Between a lead screw and its ball bearing we need a piece that passes on the thrust: 6000 N in use, 7700 N when the motor is blocked.

Put z = 0 at the bearing's front face. The inner ring is 15 mm in the bore, 22 across and 11 wide. The outer ring stands still; inside 28 across, it and the balls and cage lie at least 0.5 behind the front face. The screw's journal is only 10 across, and the ring must run true on it. The screw's shoulder, 14 across, bears at z = 3.5. From behind, a driver must clamp the ring itself at z = −11.

If a limit switch fails, a plastic cam that does not turn stalls on the front of your piece with about 6600 N. The cam's hole is 20 across. The housing round your piece is bored 28 and stands still while yours turns.

Annual quantity 100,000; greased, indoors.

The gap between a 10 mm journal and a 15 mm ring calls for a sleeve, and the thrust calls for a flange, so one piece has both. Pressing and sintering steel gives this shape with little waste at 100,000 a year. Only the sleeve is then ground, to 15.01, a light press fit in the ring.

The sleeve is 10.7 long, 0.3 less than the ring, so the driver clamps the ring and not the sleeve. The bore is 10.05.

The flange is 26 across. That gives the cam a landing 3 mm wide round its 20 mm hole and leaves 1 mm to the housing. Where the flange overhangs the inner ring, it clears the cage and the outer ring by 0.5. At 3.5 thick it is sheared at the sleeve's diameter by 7700 / (π × 15 × 3.5) = 47 MPa. Under the screw's shoulder the pressure is 7700 / 74.6 = 103 MPa.

CAD program (build123d, mm):

```python
"""Thrust washer. z = 0 at the face that bears on the inner ring; the sleeve reaches back into the ring's bore."""

from build123d import *

JOURNAL_D = 10
BEARING_BORE = 15
BEARING_W = 11
WASHER_D = 26
WASHER_BORE = JOURNAL_D + 0.05
WASHER_T = 3.5
SLEEVE_D, SLEEVE_L = BEARING_BORE + 0.01, BEARING_W - 0.3  # the washer's sleeve carries the bearing, a k5 seat


def half_section(*points):
    """Radius and height of a round piece about Z."""
    with BuildSketch(Plane.XZ) as section:
        Polygon(*points, align=None)
    return section.sketch


def sleeve(outer, inner, start, end):
    return half_section((inner / 2, start), (outer / 2, start), (outer / 2, end), (inner / 2, end))


stock = 0

bore, r = WASHER_BORE / 2, SLEEVE_D / 2 + stock
with BuildPart() as washer:
    revolve(sleeve(WASHER_D, WASHER_BORE, 0, WASHER_T), Axis.Z)
    revolve(half_section((bore, 0), (bore, -SLEEVE_L), (SLEEVE_D / 2 - 0.5, -SLEEVE_L), (r, 0.5 + stock - SLEEVE_L), (r, 0)), Axis.Z)

result = washer.part
```
